- Carries and turns one wheel of a field robot, and passes power on to a second wheel by belt.
- Datum: z outward from the outer face of the robot's side plate.
- Two 6205 bearings (25 mm bore): z = -4 to 11 and 54 to 69. The inner one is fitted from inboard.
- Loose spacer tubes, 25.2 mm bore and 32 mm outside: z = 11 to 54 between the bearings, and -18 to -4 between the inner bearing and the link pulley.
- Shaft seal for 35 mm: z = 74.5 to 81.5.
- Wheel hub, 25 mm bore: z = 85 to 120.5.
- Two belt pulleys, 25 mm bore: z = -56 to -18 (link) and -94 to -56 (drive).
- Hub and pulleys have keyways for 8 x 7 x 28 mm keys; M8 screws with washers hold them on endways.
- Peak loads: 148 N m; drive belt 3.1 kN upward at z = -75; link belt 1.6 kN level at z = -37; wheel 830 N upward and 500 N sideways at 210 mm radius, at z = 117.
- Mud and water outside the seal.
- 40 a year.

The overhung belts load this shaft more than the wheel does. At the inner bearing they bend it with 3.1 kN x 78.5 mm and 1.6 kN x 40.5 mm, at right angles: about 252 N m. On 25 mm that is 164 MPa, which calls for a strong steel, so I turn it from 42CrMo4.

The bearing seat is 25.01 mm for a press fit. The pulley and hub seats are 24.98 mm, so the inner bearing slides freely over the pulley end until it reaches its place.

A collar divides the shaft. Its 32 mm shoulder at z = 69 stops the outer bearing's inner ring; it then widens to 35 mm as the seal's track, hardened and ground against grit, and ends at z = 85 as the hub's stop.

Three keyways, 4 mm deep, serve hub and pulleys. Both ends are tapped M8, 18 mm deep. Zinc plating guards the rest. Even 5 µm of it adds 10 µm to a diameter, and the bearings would wipe it off their seat as they are pressed on. So the seats and the seal's track are masked and stay bare, ground to size, and grease keeps water off the hub's seat.

CAD program (FreeCAD, mm):

```python
"""Drive axle."""

import FreeCAD as App
import Part
from FreeCAD import Vector

BEARING_D = 25
BEARING_W = 15
INNER_BEARING, OUTER_BEARING = -4, 54
CLIP_Z = OUTER_BEARING + BEARING_W
SEAL_D = 35
PULLEY_W = 38
LINK_Z = -18 - PULLEY_W
DRIVE_Z = LINK_Z - PULLEY_W
KEY_W, KEY_H, KEY_L, KEY_SEAT = 8, 7, 28, 4  # DIN 6885 A
SEAT_D, JOURNAL_D, SPACER_D = 24.98, 25.01, 32  # g6 under hubs, k6 under bearings
WHEEL_Z = 117  # the plane in which the rim's halves meet
RIM_T = 3
HUB_Z = 85
HUB_END = WHEEL_Z + RIM_T + 0.5
PITCH = {8: 1.25}
Z = Vector(0, 0, 1)
TAPS = [(8, Vector(0, 0, DRIVE_Z + 1), Z, 18), (8, Vector(0, 0, HUB_END - 1), -Z, 18)]


def tap(shape, holes):
    """Tapped holes at their major diameter; a blind one is drilled three pitches deeper."""
    for d, at, way, depth in holes:
        shape = shape.cut(Part.makeCylinder(d / 2, depth, at, way))
        shape = shape.cut(Part.makeCylinder((d - PITCH[d]) / 2, depth + 3 * PITCH[d], at, way))
    return shape


KEY_Z = {"hub": (HUB_Z + HUB_END) / 2 - 0.5, "link": LINK_Z + PULLEY_W / 2, "drive": DRIVE_Z + PULLEY_W / 2}


def axle_outline(start):
    seat, journal, end = SEAT_D / 2, JOURNAL_D / 2, HUB_END - 1
    return [
        (0, start), (seat - 1, start), (seat, start + 1), (seat, INNER_BEARING - 2), (journal, INNER_BEARING - 1), (journal, CLIP_Z),
        (SPACER_D / 2, CLIP_Z), (SPACER_D / 2, CLIP_Z + 1), (SEAL_D / 2, CLIP_Z + 4), (SEAL_D / 2, HUB_Z - 0.5), (SEAL_D / 2 - 0.5, HUB_Z),
        (seat, HUB_Z), (seat, end - 1), (seat - 1, end), (0, end),
    ]  # fmt: skip


def keyway(z):
    r = KEY_W / 2
    h = (KEY_L + 0.2) / 2 - r  # from the middle to the centre of a round end
    y = BEARING_D / 2 - KEY_SEAT
    slot = Part.Wire([
        Part.LineSegment(Vector(r, y, z - h), Vector(r, y, z + h)).toShape(),
        Part.Arc(Vector(r, y, z + h), Vector(0, y, z + h + r), Vector(-r, y, z + h)).toShape(),
        Part.LineSegment(Vector(-r, y, z + h), Vector(-r, y, z - h)).toShape(),
        Part.Arc(Vector(-r, y, z - h), Vector(0, y, z - h - r), Vector(r, y, z - h)).toShape(),
    ])
    return Part.Face(slot).extrude(Vector(0, KEY_H, 0))


points = [Vector(x, 0, z) for x, z in axle_outline(DRIVE_Z + 1)]
profile = Part.Face(Part.makePolygon(points + points[:1]))
shaft = profile.revolve(Vector(0, 0, 0), Z, 360)
for z in KEY_Z.values():  # DIN 6885 keyways
    shaft = shaft.cut(keyway(z))
shaft = tap(shaft, TAPS)

result = shaft
Part.show(result)
```
